An oil vessel on a compressor needs two threaded connections of the same size: one in its side for a sight glass, one at its lowest point for a drain valve. One part should serve both.

Interfaces, from the vessel's outer surface:
- The wall is 4 mm of P355 steel. The side is a cylinder 273 mm across; the bottom is flat round the middle.
- The sight glass seals on a face 10 mm outside the wall, the drain valve on one 16 mm outside.
- Both have male G1/2 threads, 12 mm long, behind hexagons of 30 and 27 mm.
- The drain must let all the oil out.
- Oil at 100 °C, 11.5 bar at most.
- It is joined to the vessel for good, and must not leak.
- 1600 a year.

The drain sets the length. Its face is 16 mm outside a 4 mm wall, so a boss of 20 mm ends flush inside, and no rim holds oil back. In the side the same boss simply reaches 6 mm into the vessel.

It is welded in, so I use the vessel's own P355 and turn it from bar. An outside diameter of 32 mm gives both hexagons a full seat across their flats, and leaves 5.5 mm of wall round the thread.

The G1/2 thread is 14.5 mm deep, so the 12 mm fittings seat on the face before they run out of thread. The core hole goes right through, for the oil and for a clear view. It is 19 mm wide, as ISO 228 allows 19.17 mm at most for G1/2; a hole of 19.5 mm would be 0.3 mm over. Both outer edges have a 0.5 mm chamfer.

CAD program (CadQuery, mm):

```python
"""Small boss. z = 0 is the face that the fittings seal on, 10 mm (sight glass) or 16 mm (drain) outside the vessel's outer surface; +z points away from the vessel."""

import math
import cadquery as cq

G18, G14, G38, G12 = (9.73, 0.907), (13.16, 1.337), (16.66, 1.337), (20.96, 1.814)  # ISO 228
G1, G114 = (33.25, 2.309), (41.91, 2.309)
BOSSES = {"Inlet pipe": (50, 105, G1), "Filler boss": (45, 36, G1), "Small boss": (32, 20, G12), "Sensor boss": (22, 30, G14)}  # outside, length, port


def tap_drill(thread):
    core = thread[0] - thread[1]
    return round(core, 1) if core < 13 else math.floor(2 * core) / 2  # rounded down: ISO 228 allows 19.17 at most for G1/2


def port_depth(thread):
    """ISO 1179 thread depth."""
    return {G18: 9.5, G14: 12.5, G38: 12.5, G12: 14.5, G1: 18.5, G114: 21}[thread]


name = "Small boss"

d, length, thread = BOSSES[name]
boss = (
    cq.Workplane("XY")
    .circle(d / 2)
    .extrude(-length)
    .faces("|Z")
    .edges()
    .chamfer(0.5)
)

# The thread in the sealing face, with its core hole right through.
boss = (
    boss.faces(">Z")
    .workplane(origin=(0, 0, 0))
    .cboreHole(tap_drill(thread), thread[0], port_depth(thread))
)

result = boss
```
